Slack sheets spring off a winch drum and jam under it. Design the fixed guard that stops that. Datum: the drum's axis, z 0 at 41.5 mm above the servo's underside, +y toward the motor.

The case offers a 16 mm round boss, top at z -1.1, with three 3.4 mm lobes at radius 8.2, at 30°, 150° and 270° from +x, bored for 1.7 mm screws. Nothing on the case round the boss rises above -2.9, and the case is 20.2 wide. The drum's hub, up to 9 across, passes down the middle; the drum's underside is at 5.1 and its top at 13.5. Its flanges have radii of 17.0 at z 5.55, 17.27 at 9.05 and 17.55 at 12.5. Lines leave at z 7.7 and 11.3, fore and aft along y, and push sideways where they exit with 18.5 N, or 57 N at stall. Wet; 20,000 a year.

The guard is a cup that follows the drum's taper 0.25 mm off its flanges, too narrow a gap for a sheet. It is moulded in acetal, which is slippery under the line and hardly swells when wet. The wall is 0.9 mm thick, with a 43.4 mm rim to stiffen its mouth.

Two slots, 3.2 mm wide, run from z 6 up to the rim, which closes them, so lines are threaded through. Their inner edges are rounded by 0.6 mm, because the line bends there.

A collar bored 16.1 mm centres the cup on the boss. Notches in it fit over the lobes and set the angle, and three feet take the screws. Two ribs tie each foot to the wall against the line's side push. 

A sleeve round the hub, up to z 3, keeps water in the cup from running down the shaft. Two drains let it drip clear of the case. The wall may touch the flange already near the working pull; test it.

The model, in CadQuery:

```python
"""Drum cover. Origin on the axis, at the underside of the cup. Its collar centres it on the case's boss, and three screws clamp its feet to the boss's lobes."""

import math
import cadquery as cq

EDGE = 0.3
DRAFT = 0.5
ROOT_R = 0.4
BOSS_D = 16
BOSS_TOP = 40.4
COVER_SCREWS, COVER_SCREW_R, COVER_SCREW_TURN = 3, 8.2, 30  # in lobes of the boss, under the drum
PLAY = 0.1
TAPER = 0.1
DRUM_TOP = 55
COVER_BOTTOM, COVER_LOW_D, COVER_TOP_D, COVER_RIM_D, COVER_RIM_T, COVER_RIM_R = 41.5, 35.4, 37.4, 43.4, 1, 0.4
SLOT_W, SLOT_END, SLOT_R, SLOT_EDGE = 3.2, 47.5, 1, 0.6
COVER_WALL, COVER_FLOOR, COVER_HOLE, COVER_FOOT, COVER_SLEEVE_TOP = 0.9, 1, 9.8, 38.9, 44.5
COVER_RIB_PITCH, COVER_RIB_T, COVER_RIB_FROM, COVER_RIB_TOP = 4.4, 0.8, 6.4, 46
DRAIN_D, DRAINS = 2.5, [(-12.5, -7), (12.5, -7)]  # water off the line drips clear of the case


def polar(radius, angle):
    return radius * math.cos(angle), radius * math.sin(angle)


SMALL_POST_D = 3.4
SMALL_CLEAR = 1.9
COVER_SCREW_Z = COVER_BOTTOM + COVER_FLOOR
LOBES = [polar(COVER_SCREW_R, math.radians(COVER_SCREW_TURN + k * 360 / COVER_SCREWS)) for k in range(COVER_SCREWS)]


def cover_r(z):
    """The radius of the cover's outside at level z."""
    return (COVER_LOW_D + (COVER_TOP_D - COVER_LOW_D) * (z - COVER_BOTTOM) / (DRUM_TOP - COVER_RIM_T - COVER_BOTTOM)) / 2


top, rim, foot, sole, sleeve = (z - COVER_BOTTOM for z in (DRUM_TOP, DRUM_TOP - COVER_RIM_T, COVER_FOOT, BOSS_TOP, COVER_SLEEVE_TOP))
seat, hole, inside = (BOSS_D + PLAY) / 2, COVER_HOLE / 2, cover_r(COVER_BOTTOM + COVER_FLOOR) - COVER_WALL

cup = (
    cq.Sketch()
    .polygon([
        (hole, 0), (seat, 0), (seat, foot + EDGE), (seat + EDGE, foot), (seat + COVER_WALL, foot), (seat + COVER_WALL + TAPER, 0),
        (COVER_LOW_D / 2, 0), (COVER_TOP_D / 2, rim), (COVER_TOP_D / 2, top), (cover_r(DRUM_TOP) - COVER_WALL, top),
        (inside, COVER_FLOOR), (hole + COVER_WALL + TAPER, COVER_FLOOR), (hole + COVER_WALL, sleeve), (hole + TAPER, sleeve), (hole, 0),
    ])
    .vertices(cq.selectors.BoxSelector((hole + PLAY, -PLAY, -1), (COVER_RIM_D, sleeve - PLAY, 1)))
    .fillet(ROOT_R)
)
cover = cq.Workplane("XZ").placeSketch(cup).revolve(360, (0, 0, 0), (0, 1, 0))

# the line slots run up through the top of the wall; the rim, added below, closes them and leaves a notch inside it
slots = (
    cq.Workplane("XY")
    .box(SLOT_W, COVER_RIM_D, top, centered=(True, True, False))
    .edges("|Y").fillet(SLOT_R)
    .translate((0, 0, SLOT_END - COVER_BOTTOM))
)
cover = cover.cut(slots)

# their inner edges, round which the line bends, are rounded
lining = (
    cover.faces("%CONE")
    .filter(lambda face: face.BoundingBox().zlen > rim - 2 * COVER_FLOOR)
    .sort(lambda face: face.Area())[0]
)
cover = (
    lining.edges()
    .filter(lambda edge: abs(edge.Center().x) < SLOT_W and COVER_FLOOR + 1 < edge.Center().z < rim)
    .fillet(SLOT_EDGE)
)

flange = (
    cq.Workplane("XY", origin=(0, 0, rim))
    .circle(COVER_RIM_D / 2).extrude(COVER_RIM_T)
    .edges("%CIRCLE").fillet(COVER_RIM_R)
    .faces(">Z").workplane().hole(COVER_TOP_D)
)
cover = cover.union(flange)

# two ribs tie each foot to the wall; they stop short of the sleeve, so that water finds the drains
rib_length = inside + EDGE - COVER_RIB_FROM
ribs = (
    cq.Workplane("XY", origin=(COVER_RIB_FROM + rib_length / 2, 0, COVER_FLOOR))
    .rarray(1, COVER_RIB_PITCH, 1, 2)
    .rect(rib_length, COVER_RIB_T)
    .extrude(COVER_RIB_TOP - COVER_SCREW_Z, taper=DRAFT)
)
for k in range(COVER_SCREWS):
    cover = cover.union(ribs.rotate((0, 0, 0), (0, 0, 1), COVER_SCREW_TURN + k * 360 / COVER_SCREWS))

# feet; under them the collar is notched over the lobes, which clock it
feet = cq.Workplane("XY", origin=(0, 0, sole)).pushPoints(LOBES)
cover = (
    cover
    .union(feet.circle(SMALL_POST_D / 2 + PLAY).extrude(-sole))
    .cut(feet.circle((SMALL_POST_D + PLAY) / 2).extrude(foot - sole))
    .cut(feet.circle(SMALL_CLEAR / 2).extrude(COVER_FLOOR - sole))
)

cover = cover.cut(cq.Workplane("XY").pushPoints(DRAINS).circle(DRAIN_D / 2).extrude(COVER_FLOOR))

result = cover
```
